- The frame of a vacuum pump: it locates motor and drag stage, collects the exhaust and passes 300 W to a cooling plate.
- Heights from the cooling plate's face, on the pump axis:
  - 10: bearing holder's flange, 46 mm; its 29.99 mm spigot rises 17 mm.
  - 28: foot of the motor housing, 63.99 mm.
  - 41: drag stage's 124 mm flange; its 87.99 mm spigot reaches 5 mm down. Exhaust falls inside it, round the housing.
- The plate's seal starts at 88 mm diameter.
- At 0°: outlet pipe with a 40 mm KF25 face on a centring ring (recess 26.2 x 2.5), carrying 150 N at 45 mm out.
- At 171°: receptacle, 26.2 mm square, screws 20.6 apart. Its leads are soldered outside, then pushed in.
- At 215°: M5 purge inlet, feeding the space under the motor.
- Fore-vacuum inside. 300 a year.

Three round seats must share one axis, so this is a turned 6061-T6 body, milled afterwards for flats and ports. The 64 and 88 mm registers are both open from above and can be bored in one chucking.

The gas collects in a ring gallery 4 mm high under the drag stage's spigot. It drops through an 18 x 8 mm slot into a 20 mm outlet bore. The outlet flat lies 56 mm from the axis. There the 124 mm body is 53 mm wide and 41 mm high, so the whole 40 mm KF25 face has metal behind it. Four M5 threads surround it.

A 66 mm cellar underneath gives room for the bearing holder. At its edge a 20 mm well, 26 mm deep, stows the slack leads. Its outer edge reaches 85 mm diameter, inside the plate's seal.

The purge drilling runs inward and turns down into the cellar. The top O-ring groove is an open step, closed by the spigot.

The part in CadQuery (millimetres):

```python
"""Base."""

import math

import cadquery as cq

EDGE, FINE = 0.5, 0.3  # chamfers
CLEAR = {3: 3.4, 4: 4.5, 5: 5.5}
PIPE = 9.728  # G1/8
TAP_DRILL = {3: 2.5, 4: 3.3, 5: 4.2, 6: 5, PIPE: 8.8}
TAP_ROOM = 2  # drilled beyond a thread
GLAND_H = 1.5
GLAND_W = 2.65
PLATE_SCREWS = (55, 4, 45)  # radius, count, first angle
BASE_D, BASE_H = 124, 41
SCREW_ANGLE = -25
NECK_SCREWS = (57.5, 4, SCREW_ANGLE)
CELLAR_D, CELLAR_H = 66, 10  # room for the bearing holder
GALLERY_D, GALLERY_Z = 88, 32
HOUSING_D, HOUSING_SEAT = 64, 28
HOLDER_D = 30
FORE_BORE, FORE_DEPTH = 20, 21
DROP_X, DROP_W, DROP_L = 38, 8, 18  # slot from the gallery down to the foreline
KF25_D = 40
KF25_RECESS = 26.2
FORE_X, FORE_Z = 56, BASE_H - KF25_D // 2  # the whole KF25 face lies on the base
KF_DEPTH = 2.5
BRACKET_BOLTS = (36, 28, 2, 2)
SOCKET_ANGLE, SOCKET_R, SOCKET_Z = 171, 59.5, BASE_H / 2
SOCKET_SCREWS = (20.6, 20.6, 2, 2)  # MIL-DTL-26482, shell 12
LEAD_BORE, LEAD_HOLE, LEAD_R = 12, 7, 20
WELL_D, WELL_R, WELL_H = 20, 32.5, 26  # holds the slack that lets the receptacle be soldered outside
PURGE_ANGLE, PURGE_R, PURGE_Z, PURGE_SPOT = 215, 59.5, 17, 13
PURGE_TURN, PURGE_HOLE = 30, 3.3  # radius at which the purge drilling turns down
HOUSING_SCREWS = (28, 3, 10)
HOLDER_SCREWS = (19, 3, SOCKET_ANGLE + 60)
EARTH_SCREW = (28, 1, SOCKET_ANGLE + 28)
DEEP_THREAD, BOLT_THREAD, PORT_THREAD, SHORT_THREAD, SMALL_THREAD = 11, 10, 9, 8, 7
BASE_OUT = [(BASE_D, 0, EDGE), (BASE_D, BASE_H, FINE)]
BASE_IN = [(GALLERY_D + 2 * GLAND_W, BASE_H), (GALLERY_D + 2 * GLAND_W, BASE_H - GLAND_H), (GALLERY_D, BASE_H - GLAND_H, FINE),
           (GALLERY_D, GALLERY_Z), (HOUSING_D, GALLERY_Z, FINE), (HOUSING_D, HOUSING_SEAT), (HOLDER_D, HOUSING_SEAT, FINE),
           (HOLDER_D, CELLAR_H, EDGE), (CELLAR_D, CELLAR_H), (CELLAR_D, 0, EDGE)]
UP, DOWN = 1, -1  # the way a drilled face looks


def corner(profile, i):
    """Corner i of a profile as (radius, z): one point, or the two ends of its chamfer."""
    before, here, after = (cq.Vector(p[0] / 2, p[1], 0) for p in (profile[k % len(profile)] for k in (i - 1, i, i + 1)))
    ends = [here + (p - here).normalized() * size for size in profile[i][2:] for p in (before, after)]
    return [(p.x, p.y) for p in ends or [here]]


def section(profile):
    points = [p for i in range(len(profile)) for p in corner(profile, i)]
    return cq.Workplane("XZ").polyline(points).close()


def port(angle, radius, z):
    """A plane that looks outward from the axis, with its y upward."""
    c, s = math.cos(math.radians(angle)), math.sin(math.radians(angle))
    return cq.Plane(origin=(radius * c, radius * s, z), xDir=(-s, c, 0), normal=(c, s, 0))


def circle(pattern, z, side):
    """The spots of a screw circle on a level face that looks up or down."""
    radius, count, angle = pattern
    plane = cq.Plane(origin=(0, 0, z), xDir=(1, 0, 0), normal=(0, 0, side))
    return cq.Workplane(plane).polarArray(radius, side * angle, 360, count)


def grid(pattern, plane):
    return cq.Workplane(plane).rarray(*pattern)


def bore(spots, d, depth):
    return spots.circle(d / 2).extrude(-depth)


def tapped(spots, d, depth):
    return bore(spots, d, depth).union(bore(spots, TAP_DRILL[d], depth + TAP_ROOM))


FORE_PORT = port(0, FORE_X, FORE_Z)
SOCKET_PORT = port(SOCKET_ANGLE, SOCKET_R, SOCKET_Z)
PURGE_PORT = port(PURGE_ANGLE, PURGE_R, PURGE_Z)

base = (
    section(BASE_OUT + BASE_IN)
    .revolve(360, (0, 0, 0), (0, 1, 0))
    # flats for the foreline and the receptacle
    .cut(cq.Workplane(FORE_PORT).rect(2 * BASE_D, 2 * BASE_D).extrude(BASE_D))
    .cut(cq.Workplane(SOCKET_PORT).rect(2 * BASE_D, 2 * BASE_D).extrude(BASE_D))
    # foreline
    .cut(bore(cq.Workplane(FORE_PORT), KF25_RECESS, KF_DEPTH))
    .cut(bore(cq.Workplane(FORE_PORT), FORE_BORE, FORE_DEPTH))
    .cut(
        cq.Workplane("XY", origin=(DROP_X, 0, FORE_Z))
        .slot2D(DROP_L, DROP_W, 90)
        .extrude(GALLERY_Z - FORE_Z)
    )
    # leads
    .cut(bore(cq.Workplane(SOCKET_PORT), LEAD_BORE, SOCKET_R - LEAD_R))
    .cut(bore(circle((LEAD_R, 1, SOCKET_ANGLE), HOUSING_SEAT, UP), LEAD_HOLE, HOUSING_SEAT))
    .cut(bore(circle((WELL_R, 1, SOCKET_ANGLE), 0, DOWN), WELL_D, WELL_H))
    # purge
    .cut(cq.Workplane(PURGE_PORT).circle(PURGE_SPOT / 2).extrude(BASE_D / 2 - PURGE_R))
    .cut(bore(cq.Workplane(PURGE_PORT), 5, PORT_THREAD))
    .cut(bore(cq.Workplane(PURGE_PORT), TAP_DRILL[5], PURGE_R - PURGE_TURN + TAP_ROOM))
    .cut(bore(circle((PURGE_TURN, 1, PURGE_ANGLE), 0, DOWN), PURGE_HOLE, PURGE_Z))
    # screws
    .cut(bore(circle(HOUSING_SCREWS, 0, DOWN), CLEAR[4], HOUSING_SEAT))
    .cut(tapped(grid(BRACKET_BOLTS, FORE_PORT), 5, BOLT_THREAD))
    .cut(tapped(grid(SOCKET_SCREWS, SOCKET_PORT), 3, SMALL_THREAD))
    .cut(tapped(circle(NECK_SCREWS, BASE_H, UP), 4, PORT_THREAD))
    .cut(tapped(circle(PLATE_SCREWS, 0, DOWN), 4, DEEP_THREAD))
    .cut(tapped(circle(HOLDER_SCREWS, CELLAR_H, DOWN), 4, DEEP_THREAD))
    .cut(tapped(circle(EARTH_SCREW, CELLAR_H, DOWN), 3, SHORT_THREAD))
)

result = base
```
